- Front lip of a floor scrubber's squeegee: it has to let water into the suction chamber behind it, yet keep the vacuum up.
- It lies against a curved wall of 707 mm radius, on the hollow side. A steel strap, 26 mm high, clamps it.
- Heights from the floor: wall and strap begin at 20 mm; a beam shuts the top at 64 mm.
- Seven M5 thumb screws pass through it 29 mm up, 9° apart, the middle one on the centre line.
- It sweeps 780 mm, measured straight across.
- Grit, detergent and wear every night. Cleaners should get as many lives out of one as they can.
- 200 a year, and spares.

Four lives come from symmetry. The screw holes lie at mid height, so the blade can be turned over and end for end, and each of its four edges gets its turn. It is 66 mm high, which brings the working edge 4 mm below the floor line: it bends and wipes, and 2 mm stay free under the beam.

Water enters through notches, 6 mm wide and 10 mm deep, ten to an edge at 5° steps. Both edges have them, or turning would be pointless. Between notches the lip stays shut.

Natural rubber resists grit and springs back, though oil swells it. At 3 mm it is supple enough to fold over the 24 mm below the strap. It is cut flat from sheet, about 825 mm long, and takes its curve from the wall, so no mould is needed.

CAD program (build123d, mm):

```python
"""Front blade. The floor that it wipes lies at z = 18, and the wall curves about the Z axis."""

import math
from build123d import *

DOWN = (0, 0, -1)
FORE = (-1, 0, 0)
CLEAR = {3: 3.4, 4: 4.5, 5: 5.5, 6: 6.6, 8: 9, 10: 11}  # ISO 273


def spot(point, normal):
    """A place whose z points out of the work."""
    return Location(Plane(tuple(point), z_dir=tuple(normal)))


SQUEEGEE_LIFT = 14
BLADE_TOP = 80
BLADE_Y = 390
FRONT_R = 707
FRONT_BLADE_T = 3
STRAP_Z = (SQUEEGEE_LIFT + BLADE_TOP) / 2
FRONT_SCREW_ANGLES = [9 * k for k in range(-3, 4)]
FRONT_PLACES = [Rot(0, 0, a) * spot((FRONT_R, 0, STRAP_Z), FORE) for a in FRONT_SCREW_ANGLES]


def block(x0, x1, y0, y1, z0, z1):
    (x0, x1), (y0, y1), (z0, z1) = sorted((x0, x1)), sorted((y0, y1)), sorted((z0, z1))
    return Solid.make_box(x1 - x0, y1 - y0, z1 - z0, Plane((x0, y0, z0)))


def rod(d, start, way, length):
    return Solid.make_cylinder(d / 2, length, Plane(tuple(start), z_dir=tuple(way)))


def cut(*solids):
    add(list(solids), mode=Mode.SUBTRACT)


def drill(places, d, depth, above=0):
    cut(*[rod(d, (0, 0, above), DOWN, depth + above).moved(place) for place in places])


def outline(corners, grow=0, plane=Plane.XY):
    """A face from anticlockwise corners (u, v, radius), offset outward by grow."""
    points, ends = [Vector(c[0], c[1]) for c in corners], []
    for k, (point, corner) in enumerate(zip(points, corners)):
        a, b = (point - points[k - 1]).normalized(), (points[(k + 1) % len(points)] - point).normalized()
        turn = math.atan2(a.cross(b).Z, a.dot(b))
        out = Vector(a.Y + b.Y, -a.X - b.X).normalized()
        point, r = point + out * (grow / math.cos(turn / 2)), corner[2] if len(corner) > 2 else 0
        r = max(r + grow * math.copysign(1, turn), 0) if r else 0
        leg = r * math.tan(abs(turn) / 2)
        ends.append((point - a * leg, point - out * math.copysign(r / math.cos(turn / 2) - r, turn), point + b * leg, r))
    edges = []
    for (start, middle, end, r), following in zip(ends, ends[1:] + ends[:1]):
        edges += [Edge.make_three_point_arc(start, middle, end)] if r > 0.01 else []
        edges += [Edge.make_line(end, following[0])] if (following[0] - end).length > 1e-6 else []
    return Face(Wire(edges)).moved(Location(plane))


def oblong(u0, u1, v0, v1, r=0):
    return [(u0, v0, r), (u1, v0, r), (u1, v1, r), (u0, v1, r)]


def hoop(r0, r1, half_angle, z0, z1):
    """A rolled strip about Z, even about +X."""
    return Solid.revolve(outline(oblong(r0, r1, z0, z1), plane=Plane.XZ), 2 * half_angle, Axis.Z).rotate(Axis.Z, -half_angle)


def rolled(r0, t, half_angle, z0, z1, places, d):
    with BuildPart() as piece:
        add(hoop(r0, r0 + t, half_angle, z0, z1))
        drill(places, d, 10, 10)
    return piece.part


def arc_angle(y, r):
    return math.degrees(math.asin(y / r))


with BuildPart() as blade:
    add(rolled(FRONT_R - FRONT_BLADE_T, FRONT_BLADE_T, arc_angle(BLADE_Y, FRONT_R), SQUEEGEE_LIFT, BLADE_TOP, FRONT_PLACES, CLEAR[5]))
    cut(*[block(FRONT_R - 6, FRONT_R + 2, -3, 3, z - 10, z + 10).rotate(Axis.Z, 5 * k + 2.5) for k in range(-5, 5) for z in (SQUEEGEE_LIFT, BLADE_TOP)])  # notches let the water in

result = blade.part
```
